A vision computer in a drone gives off 10 W through its flat metal underside, 45 x 68 mm. An aluminium heat sink lies 0.8 mm below it. Something must carry the heat across, make up for tolerances of a few tenths, and load the circuit board from which the computer hangs as little as possible.

With the datum at the computer's middle, the heat sink's flat face begins 22 mm to the left and 35 mm to the front, and runs on beyond the computer at the right and rear. Its front left corner is rounded by 7 mm. The sink may reach 68 °C. The computer is lifted off for service. 200 a year.

Grease can't fill 0.8 mm, and a metal shim would pass every tolerance on to the circuit board. A soft, ceramic-filled silicone pad does both jobs. At 1.2 mm it is squeezed by a third and still touches if the gap grows by a few tenths. The grade must be very soft, since each 10 kPa of pressure puts 22 N on the circuit board.

It measures 40 x 56 mm, so it stays 2 mm inside the heat sink's left edge and within the computer's outline. At an assumed 3 W/m K, the drop is 10 × 0.0008 / (3 × 0.00224) = 1.2 K, so covering the last few millimetres would gain nothing that matters.

The pad holds to the heat sink by its own tack. Order it with a low-tack upper face, so that the computer lifts away from it; with both faces tacky, so soft a pad may tear or come up with the computer. It is cut from sheet by a plotter's knife, as a laser would char the filled silicone and leave ash on its tacky face, with 2 mm corners that don't peel easily.

The model, in CadQuery:

```python
"""Module pad."""

import cadquery as cq

MODULE_GAP = 0.8

result = (
    cq.Workplane("XY")
    .rect(40, 56)
    .extrude(MODULE_GAP + 0.4)
    .edges("|Z")
    .fillet(2)
)
```
